This panel closes the back of a mains-powered bench machine and holds its electrics. Positions (x, z) are in mm from the middle, seen from the front, and from the bench.

- Floor flange, in front: M3, (±55, 36).
- Side panels, 178 apart inside, lapping the back: M3 from behind, (±82, 60), (±82, 270). Their top flanges, inward to x ±83.5 at z 297–298, slide forward past this panel.
- C14 inlet, body 27 × 31: (−35, 78), screws ±18.
- Voltage selector, inside: (−48, 250), screws ±14.5; its 10 × 8 slider moves ±3.
- 60 mm fan, inside: (20, 255), holes 50 apart.
- Circuit board, 8.5 inside: (16, 160), holes 110 × 80 apart.
- M4 earth point: (−66, 66).
- Cable ties: (−73, 234), (−73, 144), (68, 249), (−20, 264).

Room runs from z 23 to 299. It must be earthed, and stand 70% ethanol. 1,000 a year.

Everything mounts on one plane, so the panel stays flat: 1.5 mm DC01 steel, laser-cut with no bends. Powder coat protects it from wiping, and masked screw seats keep the earth path bare.

It measures 175 × 275 mm, which leaves 1.5 mm to each side panel and 1 mm under the top cover. Small notches in the top corners let the side panels' flanges slide past.

The fan blows through nine slots, 4 mm high with 2 mm webs. They are too narrow for a finger and still leave about 1,600 mm² open.

The inlet's opening is 27.6 × 31.6 mm, 0.3 mm clear all round. The selector's is 18 × 10 mm: its slider sweeps 16 mm, and the body cannot come through.

A thread in 1.5 mm sheet has only three M3 turns. That is enough for cable ties. The side panels' screws get clinch nuts, and the board stands on pressed-in standoffs, all in 4.2 mm holes.

The model, in FreeCAD:

```python
"""Rear panel, drawn flat: y is the height above the bench, and z runs from the outer face toward the front."""

from math import sqrt
import FreeCAD as App
import Part
from FreeCAD import Vector

CLEAR = {2: 2.4, 3: 3.4, 4: 4.5, 5: 5.5}
CLINCH = {3: 4.2, 4: 5.4}


def sides(*points):
    """The points, then their mirror images across the middle plane."""
    return [(s * x, *rest) for s in (1, -1) for x, *rest in points]


def corners(x, y, at=(0, 0)):
    return [(at[0] + u, at[1] + v) for u, v in sides((x, -y), (x, y))]


seam_z = 298
sheet_t = 1.5
base_t = 2
base_z, chassis_half = 21, 87.5
floor_z = base_z + base_t
rear_foot_screws, rear_edge_screws = sides((55, 36)), sides((82, 60), (82, 270))
inlet_at, selector_at, fan_at, board_at = (-35, 78), (-48, 250), (20, 255), (16, 160)
inlet_ear = 18
selector_ear = 14.5
rear_stud = [(-66, 66)]
inlet_screws, selector_screws = ([(x + s * ear, z) for s in (-1, 1)] for (x, z), ear in ((inlet_at, inlet_ear), (selector_at, selector_ear)))
fan_screws = corners(25, 25, fan_at)
main_holes = corners(55, 40)
standoffs = [(board_at[0] + x, board_at[1] + z) for x, z in main_holes]
rear_ties = [(-73, 234), (-73, 144), (68, 249), (-20, 264)]


def block(width, height, at):
    return Part.makeBox(width, height, sheet_t, Vector(at[0] - width / 2, at[1] - height / 2, 0))


def rounded_block(width, height, radius, at):
    """A block with its four upright edges rounded."""
    box = block(width, height, at)
    upright = [e for e in box.Edges if abs(e.CenterOfMass.z - sheet_t / 2) < 1e-6]
    return box.makeFillet(radius, upright)


def slot(length, height, at):
    x, y = at
    r = height / 2
    a = length / 2 - r
    p1, p2 = Vector(x - a, y - r, 0), Vector(x + a, y - r, 0)
    p3, p4 = Vector(x + a, y + r, 0), Vector(x - a, y + r, 0)
    outline = Part.Wire([
        Part.LineSegment(p1, p2).toShape(),
        Part.Arc(p2, Vector(x + a + r, y, 0), p3).toShape(),
        Part.LineSegment(p3, p4).toShape(),
        Part.Arc(p4, Vector(x - a - r, y, 0), p1).toShape(),
    ])
    return Part.Face(outline).extrude(Vector(0, 0, sheet_t))


def holes(d, places):
    return [Part.makeCylinder(d / 2, sheet_t, Vector(x, y, 0)) for x, y in places]


panel = rounded_block(2 * chassis_half, seam_z - floor_z, 2, (0, (floor_z + seam_z) / 2))

cuts = [block(10, 5, p) for p in sides((chassis_half, seam_z))]  # lets the side panels slide
cuts.append(rounded_block(27.6, 31.6, 1, inlet_at))  # IEC 60320 C14 with fuse drawer
cuts.append(rounded_block(18, 10, 1, selector_at))
for z in range(-24, 25, 6):
    cuts.append(slot(2 * round(sqrt(28**2 - z**2)), 4, (fan_at[0], fan_at[1] + z)))

cuts += holes(CLEAR[3], rear_foot_screws + inlet_screws + selector_screws)
cuts += holes(CLEAR[4], fan_screws)
cuts += holes(4, rear_stud)
cuts += holes(3, rear_ties)
cuts += holes(CLINCH[3], standoffs + rear_edge_screws)

result = panel.cut(cuts)
Part.show(result)
```
